A pocket tool hangs from its owner's key ring by this part. It sits on the outside of a handle wall, under the 5.7 mm head of the front post, and swings about the post's 3.9 mm shank. The post's length will be made to suit, but no more than 1.5 mm may be added between wall and head.

The handle's end is a 5 mm radius about the same post, and the ring must hang clear of it. The ring is 2 mm thick. To keep the folded tool short, nothing may reach more than 12 mm from the post's centre.

Design for a pull of 80 N when keys snag, years of rubbing by a steel ring, and rain. Quantity: 200,000 a year.

The ring has to clear the handle's rounded end, and that places its hole. With the centre 6.5 mm from the post and a diameter of 2.8 mm, the hole's near edge lies at 5.1 mm, just outside the 5 mm radius. A 2 mm ring passes with room to swing.

The outline is two arcs joined by straight tangents: 4 mm radius round the post and 2.7 mm round the ring. It ends 9.2 mm from the post.

Pulled in line, the weakest section is beside the ring's hole: two strips of 1.3 by 0.8 mm, 2.08 mm² together, so 80 N gives 38 MPa. Pulled outward, the ring lifts the rim beyond its hole, at worst at the tab's very end, and the tab bends at the head's edge, 6.35 mm away: 80 × 6.35 / 0.75, about 680 MPa. The two strips beside the ring's hole, 2.7 mm from that end, bend harder still: 80 × 2.7 / 0.277, about 780 MPa.

That and the ring's wear decide the material: stainless 420, hardened to 42 HRC, which yields only above 1000 MPa. The tab is pierced and blanked flat, then tumbled to take the burrs off an edge that rubs in the pocket.

The model, in CadQuery:

```python
"""Key tab."""

from math import atan2, cos, degrees, radians, sin
import cadquery as cq

PIVOT_HOLE = 4
TAB_L, TAB_T, TAB_ROOT, TAB_END, TAB_HOLE = 6.5, 0.8, 4, 2.7, 2.8  # key-ring tab


def polar(r, angle):
    return r * cos(radians(angle)), r * sin(radians(angle))


lean = 90 - degrees(atan2(TAB_ROOT - TAB_END, TAB_L))
(x, y), (u, v) = polar(TAB_ROOT, lean), polar(TAB_END, lean)

result = (
    cq.Workplane("XY")
    .moveTo(x, y)
    .threePointArc((-TAB_ROOT, 0), (x, -y))
    .lineTo(TAB_L + u, -v)
    .threePointArc((TAB_L + TAB_END, 0), (TAB_L + u, v))
    .close()
    .extrude(TAB_T)
)
result = result.cut(cq.Workplane("XY").circle(PIVOT_HOLE / 2).extrude(TAB_T))
result = result.cut(
    cq.Workplane("XY").center(TAB_L, 0).circle(TAB_HOLE / 2).extrude(TAB_T)
)
```
